Background: a 7 mm cable leaves a sealed plug on a motor. Its pull and twist must go into the plug's plastic (PBT) neck and not into the contacts. Sizes are from the cable's axis, at the neck's end face.
- Neck: 16.6 mm wide, from 6.1 mm below the axis to 5.5 mm above, upper corners R3.5. A pad on each side stands 0.5 mm proud, up to 1.8 mm above the axis. This part is welded to the neck's face by ultrasound and continues its outline, without the pads.
- Slots in the neck: 1.7 x 6.7 mm, 2.6 mm deep, 6.4 mm either side of the axis, centred 1 mm below it.
- On the cable: a crimped ferrule, a hexagon 7.5 mm across flats that stands 2 mm out of the face. Its 8.7 mm flange lies inside the neck, level with the face, and presses a rubber grommet.
- Pull: 50 N.
- 30,000 a year.

Twist needs a shape to lock into, and pull needs a face to stop against. A hexagonal pocket gives both: 7.6 mm across flats and 2 mm deep, it keeps the ferrule from turning, while the ferrule's 8.7 mm flange is too wide to follow and bears on the face along the hexagon's six flats. The same face keeps the grommet pressed.

The part is 3 mm thick, so 1 mm of floor remains beyond the hexagon. It is bored 7.1 mm for the cable and flares outward by 3°.

I mould it in the neck's own PBT, with 30% glass, so that the two weld. A plain two-plate mould will do: it parts at the welding face, and the pins for hexagon and bore meet at the pocket's floor.

Two tongues, 1.6 x 6.6 mm and 2.2 mm long, enter the neck's slots with 0.05 mm a side. They place the part for welding and help carry twist. The outer edge is rounded by 0.8 mm. Flat on flat, the two faces would melt late and unevenly under ultrasound. So the welding face has a ridge that melts first, 0.4 mm high and 0.5 mm wide at its foot, all round, with its middle 0.5 mm inside the outline. That keeps its foot 0.15 mm clear of the neck's slots. The weld's strength at 50 N is to be tested.

The part in CadQuery (millimetres):

```python
"""Power cable clamp. Welded to the plug's neck at z = 0, where it holds the ferrule against pull and twist."""

import math
import cadquery as cq

CORE_DRAFT = 3
COVER_DRAFT = 0.5
PLUG_DRAFT = 1
CABLE_H = 6.5
CAP_LIFT = 0.4  # the clamps and the power plug's skirt stand clear of the motor
POWER_NECK_SECTION = (16.6, 12, 3.5)  # wide, high, round of the top edges
POWER_CAP_L = 3
POWER_CABLE_D = 7
FERRULE_L = 2
FERRULE_AF = 0.5
TONGUE_SPOTS, TONGUE = [(6.4, -1), (-6.4, -1)], (1.6, 6.6, 2.2)
RIDGE = (0.4, 0.5, 0.5, 30)  # high, wide at its foot, from the outline to its middle, lean of its flanks; it melts in welding


def neck_section(width, height, edge, lift=0, grow=0):
    """Across the cable, about its axis; grow moves the whole outline outward."""
    lean = height * math.tan(math.radians(PLUG_DRAFT))
    slope = lean / (height - lift)
    out = grow * math.hypot(1, slope)
    low, high = lift - CABLE_H - grow, height - CABLE_H + grow
    half_low = width / 2 + out + slope * grow
    half_high = width / 2 - lean + out - slope * grow
    return (
        cq.Sketch()
        .polygon([(-half_low, low), (half_low, low), (half_high, high), (-half_high, high), (-half_low, low)])
        .vertices(">Y")
        .fillet(edge + grow)
        .reset()
    )


def ferrule_seat(cable_d):
    across_flats = cable_d + FERRULE_AF + 0.1
    return cq.Workplane("XY").polygon(6, across_flats, circumscribed=True).extrude(FERRULE_L)


def welding_ridge():
    """All round the welding face, toward the neck."""
    ridge_h, foot, inset, lean = RIDGE
    width, height, edge = POWER_NECK_SECTION

    d = inset - foot / 2
    outer = (
        cq.Workplane("XY")
        .placeSketch(neck_section(width - 2 * d, height - d, edge - d, CAP_LIFT + d))
        .extrude(-ridge_h, taper=lean)
    )

    # the inner flank is widest at the ridge's crest
    d = inset + foot / 2
    spread = ridge_h * math.tan(math.radians(lean))
    inner = (
        cq.Workplane("XY", origin=(0, 0, -ridge_h))
        .placeSketch(neck_section(width - 2 * d, height - d, edge - d, CAP_LIFT + d, grow=spread))
        .extrude(ridge_h, taper=lean)
    )
    return outer.cut(inner)


cap = (
    cq.Workplane("XY")
    .placeSketch(neck_section(*POWER_NECK_SECTION, CAP_LIFT))
    .extrude(POWER_CAP_L, taper=COVER_DRAFT)
    .faces(">Z")
    .edges()
    .fillet(0.8)
)

plan = cq.Sketch().push(TONGUE_SPOTS).rect(TONGUE[0], TONGUE[1]).reset().vertices().fillet(0.5).reset()
tongues = cq.Workplane("XY").placeSketch(plan).extrude(-TONGUE[2], taper=PLUG_DRAFT)

cable_r = POWER_CABLE_D / 2 + 0.05
cable_l = POWER_CAP_L - FERRULE_L
cable_hole = cq.Workplane(
    obj=cq.Solid.makeCone(
        cable_r,
        cable_r + cable_l * math.tan(math.radians(CORE_DRAFT)),
        cable_l,
        cq.Vector(0, 0, FERRULE_L),
        cq.Vector(0, 0, 1),
    )
)

result = (
    cap.union(tongues)
    .union(welding_ridge())
    .cut(cable_hole)
    .cut(ferrule_seat(POWER_CABLE_D))
)
```
